This piece joins a 53 kg robot arm to a slotted aluminium deck; 200 are needed a year. Taking the waist axis as datum, the arm's foot covers ±138 mm in x and ±145 mm in y and has 13.5 mm holes at (±120, ±120), with 20.5 mm of grip under the M12 heads. It must return to its place after removal, and has machined datum faces for 6 mm pins centred at (140, ±128) and (-110, 141). The deck's M8 slots run along y at x = -110 and every 40 mm from there. The drives put up to 460 N m of tilting and 304 N m of turning moment on the joint.

The arm's screws and the deck's slots do not line up, so a plate carries both patterns. It is 300 mm square, to hold the foot and its pins, and 25 mm thick. An M12 × 40 screw then has 19.5 mm of thread in the 6061-T6, more than one and a half diameters, and no inserts are needed.

Four M8 screws go down into the slots at x = -110 and 90, y = ±95. They lie under the foot, so their heads sink into counterbores 11 mm deep. Tilting loads each by about 460 / 0.19 / 2 = 1.2 kN. At 1.8 kN of friction each and some 138 mm from the axis, they hold about 1.0 kN m against the 304 N m of turning.

Three reamed holes, 12 mm deep, grip the pins, against which the foot is pushed home. Both faces are milled, as one seats on the deck and the other locates the arm. Paint covers the rest.

The part in OpenSCAD (millimetres):

```openscad
// Adapter plate.

$fn = 96;
eps = 0.01;

PRESS = 0.02;
ADAPTER = 300;
ADAPTER_T = 25;
ADAPTER_SUNK = 11;
ADAPTER_SCREWS = [for (x = [-110, 90], y = [-95, 95]) [x, y]];  // over two slots of the deck
SCREW_HEAD_D = 15;
SCREW_CLEAR = 9;  // M8
FOOT_BOLTS = [for (x = [-120, 120], y = [-120, 120]) [x, y]];
FOOT_BOLT_D = 12;  // M12, tapped through
FOOT_PINS = [[140, -128], [140, 128], [-110, 141]];
FOOT_PIN_D = 6;
FOOT_PIN_DRILL = 5.8;
FOOT_PIN_IN = 11;

module spread(points) {
    for (p = points) translate(p) children();
}

module through_hole(d) {
    translate([0, 0, -ADAPTER_T - eps]) cylinder(d = d, h = ADAPTER_T + 2 * eps);
}

module screw_hole() {
    through_hole(SCREW_CLEAR);
    translate([0, 0, -ADAPTER_SUNK]) cylinder(d = SCREW_HEAD_D, h = ADAPTER_SUNK + eps);
}

// Reamed to depth, over a drilled core that ends in a cone
module reamed_hole(d, core_d, depth) {
    r = d / 2;
    core = core_d / 2;
    deep = depth + 1;  // where the full diameter of the drill ends
    rotate_extrude()
        polygon([
            [0, eps], [0, -deep - core * tan(20)], [core, -deep],
            [core, -depth], [r, -depth], [r, eps]
        ]);
}

difference() {
    translate([-ADAPTER / 2, -ADAPTER / 2, -ADAPTER_T]) cube([ADAPTER, ADAPTER, ADAPTER_T]);
    spread(ADAPTER_SCREWS) screw_hole();
    spread(FOOT_BOLTS) through_hole(FOOT_BOLT_D);
    spread(FOOT_PINS) reamed_hole(FOOT_PIN_D - PRESS, FOOT_PIN_DRILL, FOOT_PIN_IN + 1);
}
```
